At the front of a seafloor rover a tubular guard surrounds two instrument towers and helps to carry them. Design its side member, two a year. It runs level from the rover's front cross tube, 50 mm across, to the guard's own front tube, also 50 mm with a 3 mm wall, whose axis lies 657 mm ahead. Both tubes lie crosswise at the same height; the forward corner is to be flush, while the cross tube runs on past the joint. At 3 g in the crane the front corner pulls down with 600 N. The joints are watertight, and the member goes to 610 bar in seawater. The front tube's ends are open to the member, and it has 8 mm flood holes in its top and bottom, 120 mm from each corner.

Taken alone as a cantilever from the face of the cross tube, the member sees 600 x 0.632 = 379 N m. A 50 x 3 mm tube has a section modulus of 4,900 mm³, which gives 77 MPa. Grade 2 titanium yields at 275 and stands the sea bare, so this section is enough, and it matches the front tube.

The tube is sawn. The front end is mitred at 45 degrees for the flush corner. The rear end is coped to a 25.1 mm radius, so that it fits round the cross tube with 0.1 mm of play for the weld.

The tube mustn't stay dry inside at 610 bar, so it gets flood holes of its own. I drill an 8 mm hole in each side wall, 120 mm ahead of the cross tube's axis. There they lie on the neutral axis for the downward load. They are countersunk from outside. As the tube lies level, the air above these holes and the water below them leave by the open mitre, through the holes in the front tube's top and bottom.

The model, in build123d:

```python
"""Guard side. The origin lies on the axis of the guard's front tube, at the corner; x runs aft to the cross tube's axis, and y points inboard."""

import math
from typing import NamedTuple
from build123d import *

DOWN = (0, 0, -1)
LEFT = (0, -1, 0)
SIDES = (-1, 1)
ON_BASE = (Align.CENTER, Align.CENTER, Align.MIN)
CLEAR = {3: 3.4, 4: 4.5, 5: 5.5, 6: 6.6, 8: 9, 10: 11, 12: 13.5}


class Drill(NamedTuple):
    """Holes of one size and direction. With a pitch they are tapped to depth, and drilled on by run_out."""

    spots: list
    along: tuple
    d: float
    depth: float
    pitch: float = 0
    run_out: float = 0
    seat: tuple = ()  # counterbore: diameter, depth
    sink: float = 0  # countersink of 90 degrees: diameter


AXLES = (0, 800, 1600)
TUBE_D, TUBE_WALL, COPE_PLAY, COPE_BACK, FLOOD_D, FLOOD_SINK = 50, 3, 0.1, 10, 8, 9.5
TUBE_R = TUBE_D / 2
EDGE_BREAK = 0.4  # cut edges that a hand, sling or cable meets: large plates and open tube ends are chamfered, small pieces tumbled
DECK_Z, LOWER_Z, KEEL_Z = 870, 575, 400
SIDE_Y, INNER_Y = 842, 330
MIDDLE_X, DECK_HALF = 742, 1190
FRONT_X = MIDDLE_X - DECK_HALF
POST_OFF, RAIL_OVERHANG = 185, 32
POSTS_X = [x + s * POST_OFF for x in AXLES for s in SIDES]
STRUT_LENGTH = math.hypot(SIDE_Y - INNER_Y, DECK_Z - LOWER_Z)
GUARD_X, GUARD_Y, GUARD_POST_Y = -1105, 565, 527
SADDLE_BOLT = 105
HULL_Y = 135
SADDLE_BOLTS_Y = [s * HULL_Y + t * SADDLE_BOLT for s in SIDES for t in SIDES]
MODEM_SCREWS = (-20, 20)  # two screws keep the modem upright
MODEM_Y = 150


class Tube(NamedTuple):
    """A frame tube along x between two nodes. An end is "square", "mitre" (long side at -y), or coped round a tube along "y" or "z"."""

    length: float
    start: str
    end: str
    bolts: tuple = ()
    wall: float = TUBE_WALL


def bolt_holes(places, along=DOWN):
    return Drill([(x, -TUBE_R * along[1], -TUBE_R * along[2]) for x in places], along, CLEAR[10], TUBE_D)


TUBES = {
    "Side rail": Tube(2 * DECK_HALF, "mitre", "mitre"),
    "End tube": Tube(2 * SIDE_Y, "mitre", "mitre", (bolt_holes([SIDE_Y]), bolt_holes([SIDE_Y + MODEM_Y + y for y in MODEM_SCREWS], LEFT))),
    "Middle tube": Tube(2 * SIDE_Y, "z", "z", wall=4),
    "Inner rail": Tube(DECK_HALF, "z", "z"),
    "Lower rail": Tube(POSTS_X[-1] - POSTS_X[0] + 2 * RAIL_OVERHANG, "square", "square", wall=5),
    "Chassis post": Tube(LOWER_Z - KEEL_Z, "mitre", "z"),
    "Bottom tube": Tube(2 * INNER_Y, "mitre", "mitre", (bolt_holes([INNER_Y + y for y in SADDLE_BOLTS_Y], LEFT),)),
    "Strut": Tube(STRUT_LENGTH, "z", "z"),
    "Keel": Tube(POSTS_X[0] - GUARD_X, "z", "z"),
    "Guard side": Tube(FRONT_X - GUARD_X, "mitre", "y"),
    "Guard front": Tube(2 * GUARD_Y, "mitre", "mitre"),
    "Guard post": Tube(DECK_Z - KEEL_Z, "mitre", "y"),
    "Guard sill": Tube(2 * GUARD_POST_Y, "mitre", "mitre"),
}


def drill(*sets):
    for holes in sets:
        with Locations(*[Plane(spot, z_dir=holes.along) for spot in holes.spots]):
            Cylinder(holes.d / 2, holes.depth, align=ON_BASE, mode=Mode.SUBTRACT)
            if holes.run_out:
                Cylinder(core_of(holes) / 2, holes.depth + holes.run_out, align=ON_BASE, mode=Mode.SUBTRACT)
            if holes.seat:
                Cylinder(holes.seat[0] / 2, holes.seat[1], align=ON_BASE, mode=Mode.SUBTRACT)
            if holes.sink:
                Cone(holes.sink / 2, 0, holes.sink / 2, align=ON_BASE, mode=Mode.SUBTRACT)


def core_of(holes):
    """The tap drill of a thread."""
    return round((holes.d - holes.pitch) * 20) / 20


def cope_axis(tube):
    return LEFT if "y" in (tube.start, tube.end) else DOWN


def flood_holes(tube):
    """Every closed tube floods and drains. Each wall is drilled and countersunk from outside."""
    if tube.start == "square" or tube.bolts or tube.length < 200:
        return ()
    along, places = cope_axis(tube), [tube.length - 120] + [120] * (tube.length > 700)
    ways = [(0, s * along[1], s * along[2]) for s in SIDES]
    return [Drill([(x, -TUBE_R * way[1], -TUBE_R * way[2]) for x in places], way, FLOOD_D, 2 * tube.wall, sink=FLOOD_SINK) for way in ways]


tube = TUBES["Guard side"]

past = {"square": 0, "mitre": TUBE_R, "y": -COPE_BACK, "z": -COPE_BACK}
with BuildPart() as piece:
    with BuildSketch(Plane.YZ.offset(-past[tube.start])):
        Circle(TUBE_R)
        Circle(TUBE_R - tube.wall, mode=Mode.SUBTRACT)
    extrude(amount=tube.length + past[tube.start] + past[tube.end])
    for kind, x, way in ((tube.start, 0, 1), (tube.end, tube.length, -1)):
        if kind == "mitre":
            split(bisect_by=Plane((x, 0, 0), z_dir=(way, -1, 0)))
        elif kind == "square":
            chamfer(piece.edges().filter_by_position(Axis.X, x - 0.1, x + 0.1), EDGE_BREAK)
        else:
            with Locations(Plane((x, 0, 0), z_dir=cope_axis(tube))):
                Cylinder(TUBE_R + COPE_PLAY, 2 * TUBE_D, mode=Mode.SUBTRACT)
    drill(*tube.bolts, *flood_holes(tube))

result = piece.part
```
